Where a robot's elbow overruns, this block holds the two buffers that stop it, one for each direction. Datum: the arm's flat pad, origin on the elbow axis, x outward through the block.

The pad has M12 threads at x 174, y ±16, and holes for 12 mm dowels at x 164 and 184, y 0, 17 mm deep. The dowels are 32 mm long, and the arm is cast in aluminium A356. The buffers are Ø40 × 40 with an M8 × 10 stud; each crushes by 19 mm at 44 kN.

They meet 40 mm pins that travel on a radius of 175 mm and reach from 3 to 45 mm above the pad. At the ends of the range the pins stand 32.5° to either side of x and must still be 2 mm clear.

A gauge and its block fill the space inside radius 153; the gauge's head reaches on to radius 162, from 39 mm above the pad. The link passes 45 mm above the pad. Make 100 a year.

The buffers should be squeezed straight, not sheared. At the end of its stroke a pin moves at about 25° to the block's cross direction, so both ends lean by 25° and the block becomes a wedge. Its length, 76 mm at the middle, puts the buffers 2 mm short of the pins at the range's ends.

It is milled from C45 flat bar, which needs no tooling. The two dowels take the blow, but not evenly. Its line passes 38 × sin 25° = 16 mm outside the middle between them, which over their pitch of 20 mm adds 44 × 16/20 = 35 kN along y to the outer dowel's half of 20 kN. With 9 kN along x that makes 56 kN, and 56,000/113 = 496 MPa of shear, which hardened pins still bear. The M12 screws only hold the block down.

The outer dowel's seat in the arm sets their length. Dowels of 32 mm would press it with 56,000/(12 × 16) = 292 MPa, where the casting yields at about 200. So the dowels are 12 × 50, and the block's holes for them are 26 mm deep: 56,000/(12 × 25) = 187 MPa. The arm's designer is asked for the same dowels, and to deepen the arm's two holes from 17 to 26 mm; in the shallower ones the dowels would hold the block 7 mm off the pad.

The buffers sit 21 mm above the pad, which keeps their 40 mm rims 1 mm off it and opposite the pins. The block is 38 mm high with its screw heads sunk, so it stays just under the gauge's head and 7 mm under the link. Its inner face lies at radius 154, clear of the gauge block.

The model, in OpenSCAD:

```openscad
// Elbow stop block. The origin lies on the pad in the middle of the block, 174 mm out from the elbow axis; x looks outward, z away from the pad.

$fn = 96;

eps = 0.01;

M8_PITCH = 1.25;
M12_CLEAR = 13.5;  // ISO 273 medium
M12_COUNTERBORE = 20;
LEAD = 0.5;  // lead-in chamfer
ELBOW_BLOCK = [40, 76, 38];
ELBOW_BLOCK_LEAN = 25;
ELBOW_DOWEL = [12, 50];  // half of its length stands in the arm, whose cast seat yields under a shorter one
ELBOW_BUFFER_DIAMETER = 40;

screw_pitch = 32;
screw_sunk = 13;
dowel_pitch = 20;
corner_radius = 1.5;
thread_depth = 12;

// A wedge, so that each buffer faces the path of its pin.
module elbow_block_outline() {
    x = ELBOW_BLOCK[0] / 2;
    y = ELBOW_BLOCK[1] / 2;
    flare = x * tan(ELBOW_BLOCK_LEAN);
    offset(r = corner_radius)
        offset(delta = -corner_radius)
            polygon([[-x, flare - y], [x, -y - flare], [x, y + flare], [-x, y - flare]]);
}

// Clearance hole from the pad up, with a counterbore in the top.
module screw_hole() {
    translate([0, 0, -eps])
        cylinder(d = M12_CLEAR, h = ELBOW_BLOCK[2] + 2 * eps);
    translate([0, 0, ELBOW_BLOCK[2] - screw_sunk])
        cylinder(d = M12_COUNTERBORE, h = screw_sunk + eps);
}

// H7 seat from the pad up, with a lead-in.
module dowel_seat() {
    r = ELBOW_DOWEL[0] / 2;
    translate([0, 0, -eps]) {
        cylinder(r = r, h = ELBOW_DOWEL[1] / 2 + 1 + eps);
        cylinder(r1 = r + LEAD + eps, r2 = r, h = LEAD + eps);
    }
}

// M8 thread with its mouth at the origin; z looks out of the metal.
// A blind thread is drilled three pitches deeper.
module buffer_thread() {
    drilled = thread_depth + 3 * M8_PITCH;
    translate([0, 0, -thread_depth])
        cylinder(d = 8, h = thread_depth + eps);
    translate([0, 0, -drilled])
        cylinder(d = 8 - M8_PITCH, h = drilled + eps);
}

difference() {
    linear_extrude(height = ELBOW_BLOCK[2])
        elbow_block_outline();

    for (way = [-1, 1]) {
        translate([0, way * screw_pitch / 2, 0])
            screw_hole();

        translate([way * dowel_pitch / 2, 0, 0])
            dowel_seat();

        translate([0, way * ELBOW_BLOCK[1] / 2, ELBOW_BUFFER_DIAMETER / 2 + 1])
            rotate([0, 0, way * ELBOW_BLOCK_LEAN])
                rotate([-90 * way, 0, 0])
                    buffer_thread();
    }
}
```
